The left front corner of a driverless truck's cabinet opens as one door that wraps from the centre to the side. Only 60 are needed a year, so tooling must stay cheap. With x from the centre line, y back from the front and z from the floor, it has the room from x = −94 to the flank and y = −10 to 385, from z = 550 to a top at 1,428.

The fixed strip beside it creases at z = 1,150 and leans back 22°. The frame below is bowed on a radius of 1,892. Two hinges sit on the flank at z = 690 and 1,230. M22 fittings go in at x = −515, z = 900, 972 and 1,044; at x = −610, z = 1,157; and a latch at x = −140, z = 1,005. The latch's thread is 14 long and takes a 6 mm nut. The leaning face carries a button plate with eight M22 fittings; a cord clip sits on the flank. Indoor use, 5 to 40 °C.

The door curves round a corner and over a top, which sheet metal does only in a press. At 60 a year I vacuum-form it from coloured ABS over a one-sided mould, then trim and drill it. It needs no paint.

The shape suits the process. The flank and top have 3° of draft so that the shell leaves the mould. The front bow has a radius of 1,900, the upright corner 170, the top edge 55 and the crease 50; such soft edges keep the sheet from thinning locally. An 8 mm sheet stretches to about 4.6 mm.

That wall also suits the latch: 4.6 plus a 6 mm nut uses 10.6 of its 14 mm thread.

The lower edge is free, so a bead stands 4 mm proud along it and stiffens it; its rounded top runs out into the door's face at z = 607. Panel fittings get 22.5 mm holes. Hinges and cord clip get 5.5 mm holes for M5 screws, and the button plate 4.5 mm ones.

CAD program (CadQuery, mm):

```python
"""Left door."""

import math
import cadquery as cq

SIDES = (-1, 1)
CLEAR = {3: 3.4, 4: 4.5, 5: 5.5, 6: 6.6, 8: 9, 10: 11, 12: 13.5, 16: 17.5, 20: 22}
BOW_R, BOW_ANGLE, CORNER_R, PLAN_HALF = 1900, 17.5, 170, 713
ROOF_Z = 1430
EDGE_R = 55
DOOR_X = 94
DOOR_BACK = 385
DOOR_Z = 550
DOOR_TOP = 1428
DOOR_T = 4.6
DRAFT = 3
CREASE_Z, CREASE_R, FACET_LEAN, FACET_YAW = 1150, 50, 22, 7.5
BEAD_OUT, BEAD_TOP, BEAD_R = 4, 615, 20
STRIP_Y = 2
PANEL_HOLE = 22.5
LAMP_X = 515
LAMP_ZS = (900, 1044)
STOP_Z = 972
BEEPER_AT = (610, 1157)
LATCH_AT = (140, 1005)
CONSOLE_SCREWS = [(22, 205), (24, 75), (225, 72), (330, 206)]
BUTTONS = [(200, 178), (98, 178), (58, 178), (70, 118), (110, 118), (150, 118), (190, 118)]
KEY_AT = (258, 178)
HINGE_ZS = (690, 1230)
HINGE_SCREW = 26
LEAF_SCREW_Y = 360
CLIP_AT, CLIP_SCREW = (275, 1290), 42


def sin(degrees):
    return math.sin(math.radians(degrees))


def cos(degrees):
    return math.cos(math.radians(degrees))


def tan(degrees):
    return math.tan(math.radians(degrees))


CORNER_X = PLAN_HALF - CORNER_R
CORNER_Y = BOW_R - (BOW_R - CORNER_R) * cos(BOW_ANGLE) + (CORNER_X - (BOW_R - CORNER_R) * sin(BOW_ANGLE)) * tan(BOW_ANGLE)


def plan(inset, back, bottom):
    """The right half of the body seen from above, so far inside the doors' face, as far back as y = back."""
    bow, corner = BOW_R - inset, CORNER_R - inset

    def on_bow(angle):
        return (bow * sin(angle), BOW_R - bow * cos(angle))

    def on_corner(angle):
        return (CORNER_X + corner * sin(angle), CORNER_Y - corner * cos(angle))

    end = on_corner(90 - DRAFT)
    return (
        cq.Workplane("XY", origin=(0, 0, bottom))
        .moveTo(0, inset)
        .threePointArc(on_bow(BOW_ANGLE / 2), on_bow(BOW_ANGLE))
        .lineTo(*on_corner(BOW_ANGLE))
        .threePointArc(on_corner((BOW_ANGLE + 90 - DRAFT) / 2), end)
        .lineTo(end[0] + (back - end[1]) * tan(DRAFT), back)
        .lineTo(0, back)
        .close()
    )


def on_front(x, z):
    """A place on the right door's upright face, its own z outward."""
    if x < BOW_R * sin(BOW_ANGLE):
        angle = math.degrees(math.asin(x / BOW_R))
        y = BOW_R * (1 - cos(angle))
    else:
        angle = math.degrees(math.asin((x - CORNER_X) / CORNER_R))
        y = CORNER_Y - CORNER_R * cos(angle)
    return cq.Plane((x, y, z), (cos(angle), sin(angle), 0), (sin(angle), -cos(angle), 0))


def on_flank(y, z):
    """A place on the right door's side."""
    x = CORNER_X + CORNER_R / cos(DRAFT) + (y - CORNER_Y) * tan(DRAFT)
    return cq.Plane((x, y, z), (sin(DRAFT), cos(DRAFT), 0), (cos(DRAFT), -sin(DRAFT), 0))


def on_facet(u=0, v=0):
    """A place on the right door's console facet, u from the centre strip and v up from the crease."""
    normal = (sin(FACET_YAW) * cos(FACET_LEAN), -cos(FACET_YAW) * cos(FACET_LEAN), sin(FACET_LEAN))
    facet = cq.Plane((DOOR_X, STRIP_Y + 1, CREASE_Z), (cos(FACET_YAW), sin(FACET_YAW), 0), normal)
    return cq.Plane(facet.toWorldCoords((u, v, 0)), facet.xDir, facet.zDir)


def door_form(inset, back, bottom):
    """The right door as a solid, so far inside its outer face."""
    sloping_top = cq.Plane((0, DOOR_BACK, DOOR_TOP), (1, 0, 0), (0, -sin(DRAFT), cos(DRAFT)))
    top = cq.Workplane(sloping_top).workplane(offset=-inset)
    facet = cq.Workplane(on_facet()).workplane(offset=-inset)
    bead_top = cq.Workplane("XY", origin=(0, 0, BEAD_TOP - inset))

    def lies_on(workplane, edge):
        middle = edge.positionAt(0.5)
        return abs(workplane.plane.toLocalCoords(middle).z) < 1e-3 and middle.x > 1 and middle.y < back - 1

    bead = (
        plan(inset - BEAD_OUT, back, bottom)
        .extrude(BEAD_TOP - inset - bottom)
        .edges()
        .filter(lambda e: lies_on(bead_top, e))
        .fillet(BEAD_R - inset)
    )
    return (
        plan(inset, back, bottom)
        .extrude(ROOF_Z + 50 - bottom)
        .cut(top.rect(3000, 3000).extrude(500))
        .cut(facet.rect(3000, 3000).extrude(500))
        .edges()
        .filter(lambda e: lies_on(facet, e) and not lies_on(top, e))
        .fillet(CREASE_R - inset)
        .edges()
        .filter(lambda e: lies_on(top, e))
        .fillet(EDGE_R - inset)
        .union(bead)
    )


LEAF_SCREWS = [on_flank(LEAF_SCREW_Y, z + s * HINGE_SCREW) for z in HINGE_ZS for s in SIDES]
CLIP_SCREWS = [on_flank(CLIP_AT[0], CLIP_AT[1] + s * CLIP_SCREW) for s in SIDES]
FRONT_FITTINGS = [*[(LAMP_X, z) for z in (*LAMP_ZS, STOP_Z)], BEEPER_AT, LATCH_AT]

# Each size of hole in the door, with its places
DOOR_HOLES = {
    PANEL_HOLE: [on_front(*at) for at in FRONT_FITTINGS] + [on_facet(*at) for at in [KEY_AT, *BUTTONS]],
    CLEAR[4]: [on_facet(*at) for at in CONSOLE_SCREWS],
    CLEAR[5]: LEAF_SCREWS + CLIP_SCREWS,
}

# Drawn as a right door, then mirrored to the left
shell = (
    door_form(0, DOOR_BACK, DOOR_Z)
    .cut(door_form(DOOR_T, DOOR_BACK + 20, DOOR_Z - 120))
    .cut(cq.Workplane("XY").box(DOOR_X, 1000, 2000, centered=(False, True, False)))
)
for d, places in DOOR_HOLES.items():
    for place in places:
        shell = shell.cut(cq.Workplane(place).circle(d / 2).extrude(2 * DOOR_T, both=True))

result = shell.mirror("YZ")
```
